People carry this robot by a handle right beside its start key, so the key must not be pressed by a passing hand.

The key is worked through a round hole of 11.4 mm in the shell's top, which is 2 mm thick. Under it, on the same axis, a small switch sits on a board whose surface is 7.3 mm below the shell's outer face. The switch's body is 6 x 6 mm and 3 mm high. Its plunger, 3.5 mm across, ends 2.3 mm below the outer face when free, travels 1.3 mm and needs 3.5 N. It springs back by itself.

Your part passes the finger's push to the plunger. It must not rattle or fall out, and stacked tolerances must not leave a dead gap. 60,000 a year; splashes are normal.

A crown that lies flush with the shell answers the passing hand: only a fingertip pushes it in.

The button is 11 mm across, with 0.2 mm of play all round. A hidden flange of 14 mm lies behind the shell's wall, so the button can't fall out, and the gate of the mould goes there too.

A 2.4 mm stem under the crown ends 2.65 mm below the outer face. It thus holds the plunger 0.35 mm down at all times. That takes up the tolerances, stops rattle, and leaves 0.95 mm of stroke.

When pressed, the flange comes within 0.05 mm of the top of the switch's body. The underside is therefore hollow, 9.4 mm wide, round the body's corners at 8.5 mm. That leaves 0.45 mm a side, more than the button's own play of 0.2 mm. A hollow of 8.8 mm would leave only 0.15 mm, so the rim could land on a corner and cut the stroke short once tolerances use up the 0.05 mm. Between the hollow and the crown's side the wall is still nearly 0.9 mm thick. The crown is 1.6 mm thick. Moulded ABS is enough for a push of 3.5 N, and no spring is needed.

The button can't keep splashes out. Water that gets through the 0.2 mm gap can bridge an open switch's contacts and pass for a press, and a press of 3 s stops the fan that holds the robot on the pane. The board's designer is therefore asked for a switch sealed to IP67, with the same body, height, travel and force, and for lacquer on its solder joints. The button fits that switch without a change. Without both, splashes remain a danger.

The part in build123d (millimetres):

```python
"""Button. It lies flush with the shell, so that a hand that brushes past doesn't press it.
Z points out of the shell, whose outer face is at Z = 68."""

from build123d import *

WALL = 2
TOP = 68
ROOF = TOP - WALL
BUTTON_D = 11
KEY_HEIGHT = 5
KEY_PRESET = 0.35
PANEL_Z = 59.5
PANEL_T = 1.2


def section(*corners):
    """A face through the corners (a, b), or (a, b, radius) where one is rounded."""
    with BuildSketch() as sketch:
        with BuildLine():
            Polyline(*(c[:2] for c in corners), close=True)
        make_face()
        for a, b, radius in (c for c in corners if len(c) == 3):
            fillet(sketch.vertices().sort_by_distance((a, b, 0))[0], radius)
    return sketch.sketch


def turned(*corners, arc=360):
    """A section (radius, height) revolved about Z."""
    with BuildPart() as part:
        with BuildSketch(Plane.XZ):
            add(section(*corners))
        revolve(axis=Axis.Z, revolution_arc=arc)
    return part.part


r, stem, crown = BUTTON_D / 2, PANEL_Z + PANEL_T + KEY_HEIGHT - KEY_PRESET, TOP
with BuildPart() as button:
    # The hollow is 9.4 wide at its mouth, so that it clears the switch's corners wherever the button's play puts it.
    add(turned((0, stem), (1.2, stem), (1.25, crown - 1.6), (r - 0.9, crown - 1.6), (r - 0.8, ROOF - 1.3), (r + 1.5, ROOF - 1.3), (r + 1.5, ROOF), (r, ROOF), (r - 0.05, crown, 0.6), (0, crown)))

result = button.part
```
